The tang joins a removable handle to a switch's drive sleeve. It must go in and out at off only, and stay captive once turned. Take the handle hub's inner face as datum, positive outward, away from the switch.

- Cover disc: from -2 to -0.5 mm, with a 17 mm round hole crossed by a 22 x 7 mm slot. The slot lines up with the tang at off.
- Sleeve: starts at -2.5 mm. Its 23 mm bore has four flutes that leave a cross-shaped way, 6.3 mm wide. The way is free to -20 mm.
- Catch: a 118 degree barb at -8 mm presses on one wide face and enters it by 1.05 mm.
- Handle: a steel disc from 0 to 2 mm and a steel plate from 5 to 10 mm, each with a 15.3 x 6.3 mm slot at 45 degrees to the arm.

The handle's end is 153 mm from the axis. There 150 N turns it against a welded pole, which gives 23 Nm. Separately, 100 N along the shaft tips it with 15.3 Nm. Plan for 50,000 a year.

A flat T does the whole job: its wide end is both key and bayonet. I blank it from 6 mm S355, which is strong and welds well to the handle's plate. It is zinc plated after welding.

The wide end is 21 mm across and 15 mm long. It passes the slot at off. Turned, its shoulders lie 2 mm a side behind the 17 mm hole, and 1.5 mm inside the disc.

The neck is 15 mm wide. Its diagonal of 16.2 mm turns freely in the hole; at 16 mm wide it would be 17.1 mm and jam. At 23 Nm the neck's shear is 23,000/(0.258 x 15 x 6²) = 165 MPa, against 205. At 5 mm thick it would reach 230.

Tipped by 15.3 Nm at 45 degrees, the neck sees 10,800/90 + 10,800/225 = 168 MPa. At one sharp root corner I estimate 370 MPa, above the 355 MPa yield, so this load must be tested.

The neck ends 2 mm below the plate's outer face, which leaves room for a flush weld. A drilled dimple, 4 mm across, takes the barb.

The part in FreeCAD (millimetres):

```python
"""Tang."""

from math import radians, sqrt, tan

import FreeCAD as App
import Part
from FreeCAD import Vector

COLLAR_END = 74
SLEEVE_L = 59
SLEEVE_X = COLLAR_END + SLEEVE_L / 2
DISC_T = 1.5
DISC_X = 123
DISH_H = 10.5
END_FLOAT = 0.5
JAW_GAP = 0.5
BARB_AT, DIMPLE_D, DRILL_POINT = 24, 4, 118
DIMPLE_H = DIMPLE_D / 2 / tan(radians(DRILL_POINT / 2))
TANG_W = 21
TANG_L = 15
TANG_T = 6
NECK_W = 15
SHOULDER_X = COLLAR_END + SLEEVE_L - 1  # inside the sleeve, 1.5 clear of the keyhole
HUB_X = DISC_X + DISH_H + DISC_T + END_FLOAT
DIMPLE_AT = SLEEVE_X + BARB_AT - HUB_X
CORE_T = 5
PLUG = 2  # the tang ends this deep in the core's slot, which the weld fills flush
CORE_AT = 7.5


def dimple(short=0):
    """The drill's point in one face of the tang; with its tip cut short, it is the catch's barb."""
    high, spread = DIMPLE_H + JAW_GAP, DIMPLE_D / 2 / DIMPLE_H
    return Part.makeCone(spread * short, spread * high, high - short, Vector(0, 0, TANG_T / 2 - DIMPLE_H + short))


def tang_outline():
    """y runs along the shaft from the hub's face; the shoulders turn behind the dish."""
    shoulder = SHOULDER_X - HUB_X
    low = shoulder - TANG_L
    end = CORE_AT + CORE_T / 2 - PLUG
    w, n = TANG_W / 2, NECK_W / 2
    r = TANG_T / 4
    k = r * (1 - sqrt(0.5))  # from the corner's sides to the middle of its arc

    left = Part.Arc(Vector(-w, low + r), Vector(-w + k, low + k), Vector(-w + r, low)).toShape()
    bottom = Part.LineSegment(Vector(-w + r, low), Vector(w - r, low)).toShape()
    right = Part.Arc(Vector(w - r, low), Vector(w - k, low + k), Vector(w, low + r)).toShape()
    sides = Part.makePolygon([
        Vector(w, low + r),
        Vector(w, shoulder),
        Vector(n, shoulder),
        Vector(n, end),
        Vector(-n, end),
        Vector(-n, shoulder),
        Vector(-w, shoulder),
        Vector(-w, low + r),
    ])
    return Part.Face(Part.Wire([left, bottom, right] + sides.Edges))


tang = tang_outline().translated(Vector(0, 0, -TANG_T / 2)).extrude(Vector(0, 0, TANG_T))
tang = tang.cut(dimple().translated(Vector(0, DIMPLE_AT, 0)))  # for the catch

result = tang
Part.show(result)
```
